A gripper hangs from the lower end of a vertical 76.2 mm square tube and must come off and go back in the same place. This part ends the tube. From the tube's axis, the gripper's own flange has four M12 threads on a 120 mm square and two fixed 10 mm dowels standing up 60 mm to the left and right. A 9.5 mm rib, 40 mm wide, stands on the part against one face of the tube, between two of the screws. The gripper with its 180 kg load weighs about 2.3 kN and acts 200 mm off the axis. Twenty are built a year. There is room for a plate 200 mm square.

The off-centre load tips the joint with 2.3 kN x 0.2 m = 0.46 kN m. Two screws take most of it, at roughly 2.2 kN each. They pull 22 mm outside the tube's face, which bends a 160 mm wide, 15.88 mm thick plate to about 14 MPa. The thickness is there to keep the joint flat after welding.

S355 plate is laser-cut to 160 mm square with 12 mm corners, then drilled. The screw holes are 13.5 mm, so the screws only clamp. Position comes from the dowel holes, reamed to 10.03 mm to slip over the dowels by hand. That leaves 0.03 mm of play at most, and welding the plate to the tube moves the holes by more. So they are first drilled to 9 mm, and are bored and reamed to size only after welding, at the spacing measured on the gripper's own dowels. An 18 mm screw head still has at least 22 mm to the tube's nearest corner for a key and fingers.

The part in CadQuery (millimetres):

```python
"""Foot plate."""

import cadquery as cq

T16 = 15.88
CLEAR = {5: 5.5, 6: 6.6, 8: 9, 10: 11, 12: 13.5, 16: 17.5, 20: 24}
DOWEL_FIT = 0.03  # a dowel's hole is reamed so much under to grip it, or over to slip
TOOL_PLATE = 160
TOOL_PLATE_R = 12
TOOL_SQUARE = 120
TOOL_SCREW = 12
DOWEL = 10

TOOL_DOWELS = [(-TOOL_SQUARE / 2, 0), (TOOL_SQUARE / 2, 0)]
hole = CLEAR[TOOL_SCREW]
dowel_hole = DOWEL + DOWEL_FIT

result = (
    cq.Workplane("XY")
    .box(TOOL_PLATE, TOOL_PLATE, T16, centered=(True, True, False))
    .edges("|Z")
    .fillet(TOOL_PLATE_R)
    .faces(">Z")
    .workplane(origin=(0, 0, T16))
    .rarray(TOOL_SQUARE, TOOL_SQUARE, 2, 2)
    .hole(hole)
    .faces(">Z")
    .workplane(origin=(0, 0, T16))
    .pushPoints(TOOL_DOWELS)
    .hole(dowel_hole)
)
```
